A bent rod handle stands at each end of a crawler, and each of its two feet needs an end piece that fixes it to the end panel.

- Panel: upright, 4.76 mm of 304, with an M6 thread for each foot.
- Rod: 9.53 mm, also 304, leaning 15° away from the panel. Its centre line crosses the screw's line 4.5 mm off the panel, and the rod ends 12 mm above that crossing.
- Load: a recovery wire pulls the handle's middle straight away from the panel with 600 N, 50 mm above the screws. Each foot takes half.
- The rod never has to come out of its foot, but the handle must come off the panel with a hex key.

People carry the crawler by it with wet gloves, so leave no sharp corners. 200 a year.

The rod stays for good, so it is TIG welded in, and 304 matches both rod and panel. The eye is turned as a 17 mm ball with a neck that tapers to 14 mm, round wherever a glove touches but for the sides of the screw's seat. The flat and the screw's seat are then milled at 15°, so the foot sits square on the panel while the rod leans. Above the screw the neck stands 3.4 mm proud of the seat, and a bare rim there would be a sharp corner, as would the mouth's outer edge, 0.7 mm outside the weld's bevel. The brief allows none, so both are rounded by 0.5 mm before the rod is welded in. The seat is milled straight across, up to a step 6 mm above the screw's axis, since a round 12 mm seat would leave the rim's ends as sharp as 49°. Beside and below the screw the seat meets neck and ball at a blunt 125° or more, and there only the burr is filed off.

The rod stands 12 mm deep in a 9.6 mm socket. The socket is 0.07 mm wider than the rod, so it only guides it, and the weld in the 1.5 mm bevel round its mouth takes the bending. The pull acts 27 mm above the mouth: 300 × 27 = 8.1 N m, or about 76 MPa of shear where the weld's 1.5 mm depth meets the rod, about two thirds of the 118 MPa at which 304 yields in shear. Should the weld crack, the rod still bears on the socket's wall. At the socket's floor there is still 2.9 mm of wall.

The flat lies 4.5 mm from the ball's middle. The screw's seat is 11 mm from it, so an M6 × 16 fills the panel's thread.

The pull tips the eye about the flat's lower edge, 7.2 mm below the screw: 300 × 57 / 7.2 = 2.4 kN, or about 120 MPa in the M6 screw.

The part in CadQuery (millimetres):

```python
"""Handle eye. About the middle of its round end; the rod enters along z, and is TIG welded all round the mouth."""

import math
import cadquery as cq

CLEAR = {2: 2.4, 3: 3.4, 4: 4.5, 5: 5.5, 6: 6.6}
HANDLE_LEAN = 15
EYE_D, EYE_L, EYE_MOUTH = 17, 24, 14  # the handle's welded eyes: round the screw; from there to the mouth, and across it; the neck is full enough for a socket
EYE_BACK, EYE_T, EYE_STEP = 4.5, 11, 6  # from the middle to the flat on the panel; from there to the screw's seat; from the screw's axis up to the step over its head
EYE_ROUND, HAIR = 0.5, 0.04  # on the step's rim and the mouth's, for gloves; what keeps the step's cutter off the rest of the neck
EYE_SOCKET, EYE_BEVEL = (9.6, 12), 1.5  # the rod sits so deep in the eye, and the weld fills the bevel round it
Y = cq.Vector(0, 1, 0)


def sin(angle):
    return math.sin(math.radians(angle))


def cos(angle):
    return math.cos(math.radians(angle))


def at(origin, way):
    """A workplane whose z axis points along way."""
    return cq.Workplane(cq.Plane(origin=origin, xDir=Y, normal=way))


def block(origin, way, size):
    """A cube that stands on origin, along way."""
    return at(origin, way).box(size, size, size, centered=(True, True, False))


def section_of(points):
    """The half section of a round piece, from (diameter, z) points."""
    return cq.Workplane("XZ").polyline([(d / 2, z) for d, z in points]).close()


EYE_FLOOR, EYE_AXIS = EYE_L - EYE_SOCKET[1], cq.Vector(cos(HANDLE_LEAN), 0, sin(HANDLE_LEAN))  # the socket's floor; the way of the screw
EYE_OUTSIDE, EYE_INSIDE = [(EYE_MOUTH, EYE_L), (EYE_D, 0)], [(EYE_SOCKET[0] + 2 * EYE_BEVEL, EYE_L), (EYE_SOCKET[0], EYE_L - EYE_BEVEL), (EYE_SOCKET[0], EYE_FLOOR)]

EYE_UP = cq.Vector(-sin(HANDLE_LEAN), 0, cos(HANDLE_LEAN))  # along the screw's seat, toward the neck
EYE_SEAT = EYE_AXIS * (EYE_T - EYE_BACK)

# what the mill leaves above the step, with its rim rounded
neck = (
    section_of([(0, 0), (EYE_D + HAIR, 0), (EYE_MOUTH + HAIR, EYE_L), (0, EYE_L)])
    .revolve(360, (0, 0), (0, 1))
    .intersect(block(EYE_UP * EYE_STEP, EYE_UP, 3 * EYE_L))
    .faces("<Z").edges().fillet(EYE_ROUND)
)

# what is milled away in front of the screw's seat
front = block(EYE_SEAT, EYE_AXIS, EYE_L).cut(neck)

eye = (
    section_of([(0, 0), (0, EYE_FLOOR), *EYE_INSIDE[::-1], *EYE_OUTSIDE])
    .revolve(360, (0, 0), (0, 1))
    .union(cq.Workplane("XY").sphere(EYE_D / 2, angle1=-90, angle2=0))
    .faces(">Z").edges(cq.selectors.RadiusNthSelector(-1)).fillet(EYE_ROUND)  # the mouth's outer edge
    .intersect(block(EYE_AXIS * -EYE_BACK, EYE_AXIS, 3 * EYE_L))
    .cut(front)
    .cut(at(EYE_SEAT, EYE_AXIS).circle(CLEAR[6] / 2).extrude(-EYE_L))
)

result = eye
```
